End play of a gear reducer's output shaft is set by a pack of shims under one bearing cap. The pack has three grades. Two exist, 0.3 and 0.15 mm; this part is the third and finest.

- The pack must be adjustable from 0.3 to 1.1 mm, and leave the shaft 0.025 to 0.075 mm of end play.
- It lies between a milled iron face and a pressed steel cap. The cap is 101.5 mm across its flats, with corners on a 126 mm circle.
- An 80 mm bearing cup, on the shaft's axis, passes through the pack and touches the cap. Bearing thrust therefore bypasses the pack, which carries only the screws' clamping.
- Four 3/8 in screws (9.53 mm) stand on a 72 mm square about the same axis.
- The next shaft's cap begins 62.5 mm from the axis.
- The joint is laid in sealant and must hold splashed oil at up to 95 °C.
- A reducer of nominal sizes takes one; plan for 1,000 a year.

The permitted end play is a window 0.05 mm wide, so the pack has to change in steps of 0.05 mm. That sets this shim's thickness. The other two grades give multiples of 0.15 mm, and one or two of these fill the steps between.

It is cut from DC01 steel sheet. Steel does not creep under the screws, so the end play stays as it was set.

The outline follows the cap: 101.5 mm across the flats, with corners on a 63 mm radius. The 80.3 mm hole clears the cup by 0.15 mm all round, so the cup can reach the cap. Four 10 mm holes take the screws. The narrowest web, between a screw hole and the centre hole, is still 5.8 mm, which helps such thin sheet survive handling.

The ring is closed. A slot would let it slide in behind a loosened cap, but would also open a path for oil through the joint.

CAD program (CadQuery, mm):

```python
"""Output thin shim."""

import cadquery as cq

LARGE_SCREW_CLEAR = 10
OUTPUT_BEARING_OD = 80
OUTPUT_SQUARE = 72
OUTPUT_WIDTH = 101.5
OUTPUT_CORNER = 63
SHIM_PLAY = 0.3
THIN = 0.05

outline = cq.Workplane("XY").circle(OUTPUT_CORNER).extrude(THIN)

shim = (
    cq.Workplane("XY")
    .rect(OUTPUT_WIDTH, OUTPUT_WIDTH)
    .circle((OUTPUT_BEARING_OD + SHIM_PLAY) / 2)
    .rarray(OUTPUT_SQUARE, OUTPUT_SQUARE, 2, 2)
    .circle(LARGE_SCREW_CLEAR / 2)
    .extrude(THIN)
    .intersect(outline)
)

result = shim
```
